Under the tail of a floor-cleaning robot, a 14 kg battery has to hang between two side plates as low as the floor allows. The plates' inner faces are at y ±237 from the middle; they end at z 50 above the floor and at x 765 from the nose. Ahead, the wheel clamps and their screws reach back to x 619, and the side plates need bracing right behind them. The battery is 370 mm wide and 100 high, spans x 600 to 786 and stands in a 2 mm pan; the dirt bin passes above it at z 137. A strap over it takes M5 screws at x 655 and 685, y ±201. Two M12 sensors look down at (740, ±208). Other parts of the robot come down to 15 mm, and bumps reach 5 g. Yearly need: 1,000.

The battery must hang below the side plates' lower edge, so the tray is a trough between two shelves. One 3 mm S235 blank, laser-cut and bent, gives the trough, the shelves and upturned flanges that are welded flat against the side plates.

The trough's underside is 28 mm above the floor, well over the robot's lowest parts at 15. It is 374 mm wide inside, which leaves 2 mm at each end of the battery. With the pan, the battery's top comes to z 133, 4 mm below the bin.

Each shelf carries half of 137 N over 47 mm. On a section of 140 × 3 mm that is 15 MPa, or 77 MPa at 5 g. The tray runs from x 620 to 760, so it braces the side plates directly behind the clamps. The shelves also hold clinch nuts for the strap and 12.5 mm holes for the sensors, so neither needs a bracket.

The model, in build123d:

```python
"""Belly tray. Ties the side plates. The battery lies in its trough; its two shelves carry the strap and the rear drop sensors."""

import math
from build123d import *

PLATE = 3
CLINCH = {4: (5.4, 7.9, 2), 5: (6.4, 8.7, 2), 6: (8.7, 11, 4)}  # clinch nuts by thread: hole, outside, height
M4_NUT, M5_NUT, M6_NUT = (CLINCH[size][0] for size in (4, 5, 6))
WEB_Y = 237
SIDE_X, SIDE_FOOT_Z = (245, 765), 50
BATTERY_SIZE = (186, 370, 100)
STRAP_X = (645, 695)
TROUGH_Z = 28
TROUGH_X = 620  # the belly tray starts just behind the axle clamps, and braces the side plates there
DROP_REAR = (740, 208)
SIDES = (-1, 1)


def sin(a):
    return math.sin(math.radians(a))


def tan(a):
    return math.tan(math.radians(a))


def front_plane(x):
    """Sketch y and z at that x; the normal points to +x."""
    return Plane.YZ.offset(x)


def figure(corners):
    """A closed face through corners (x, y), or (x, y, radius) where one is rounded."""
    spots, runs = [Vector(c[0], c[1]) for c in corners], []
    for k, corner in enumerate(corners):
        here = spots[k]
        if len(corner) < 3 or not corner[2]:
            runs.append([here])
            continue
        back, on = (spots[k - 1] - here).normalized(), (spots[(k + 1) % len(spots)] - here).normalized()
        half = back.get_angle(on) / 2
        runs.append([here + back * (corner[2] / tan(half)), here + (back + on).normalized() * (corner[2] / sin(half) - corner[2]), here + on * (corner[2] / tan(half))])
    edges = []
    for run, following in zip(runs, runs[1:] + runs[:1]):
        if len(run) == 3:
            edges.append(Edge.make_three_point_arc(*run))
        if (following[0] - run[-1]).length > 1e-6:
            edges.append(Edge.make_line(run[-1], following[0]))
    face = Face(Wire(edges))
    return face if face.normal_at().Z > 0 else -face


def mirrored(half):
    """The corners of a figure that is symmetric about its second axis, from those of one half."""
    return half + [(-c[0], *c[1:]) for c in reversed(half)]


def through_x(face, x0, x1):
    return Solid.extrude(front_plane(x0) * face, (x1 - x0, 0, 0))


def rod(d, start, end, d_end=None):
    """A cylinder or cone between two points."""
    way = Vector(end) - Vector(start)
    plane = Plane(start, z_dir=way)
    return Solid.make_cone(d / 2, d_end / 2, way.length, plane) if d_end else Solid.make_cylinder(d / 2, way.length, plane)


def bent(line, t):
    """The section of a sheet whose middle follows the line, bent to an inside radius of one thickness."""
    spots, sides = [Vector(*p) for p in line], ([], [])
    ways = [(b - a).normalized() for a, b in zip(spots, spots[1:])]
    for spot, a, b in zip(spots, ways[:1] + ways, ways + ways[-1:]):
        mitre, turn = Vector(-a.Y - b.Y, a.X + b.X) / (1 + a.dot(b)), a.cross(b).Z
        for s, side in zip((1, -1), sides):
            corner = spot + mitre * (s * t / 2)
            side.append((corner.X, corner.Y, 0 if abs(turn) < 1e-6 else t if s * turn > 0 else 2 * t))
    return figure(sides[0] + sides[1][::-1])


def holes(d, spots, way=(0, 0, 1), reach=4.2):
    """Holes through a sheet at those points on its face."""
    return [rod(d, Vector(p) - Vector(way) * reach, Vector(p) + Vector(way) * reach) for p in spots]


STRAP_SCREWS = [(x, s * (BATTERY_SIZE[1] / 2 + 16)) for x in (STRAP_X[0] + 10, STRAP_X[1] - 10) for s in SIDES]

y, z, trough = WEB_Y - PLATE / 2, SIDE_FOOT_Z + PLATE / 2, BATTERY_SIZE[1] / 2 + 2 + PLATE / 2
with BuildPart() as tray:
    add(through_x(bent(mirrored([(-y, z + 15.5), (-y, z), (-trough, z), (-trough, TROUGH_Z + PLATE / 2)]), PLATE), TROUGH_X, SIDE_X[1] - 5))
    add(holes(12.5, [(DROP_REAR[0], s * DROP_REAR[1], z) for s in SIDES]) + holes(M5_NUT, [(*at, z) for at in STRAP_SCREWS]), mode=Mode.SUBTRACT)

result = tray.part
```
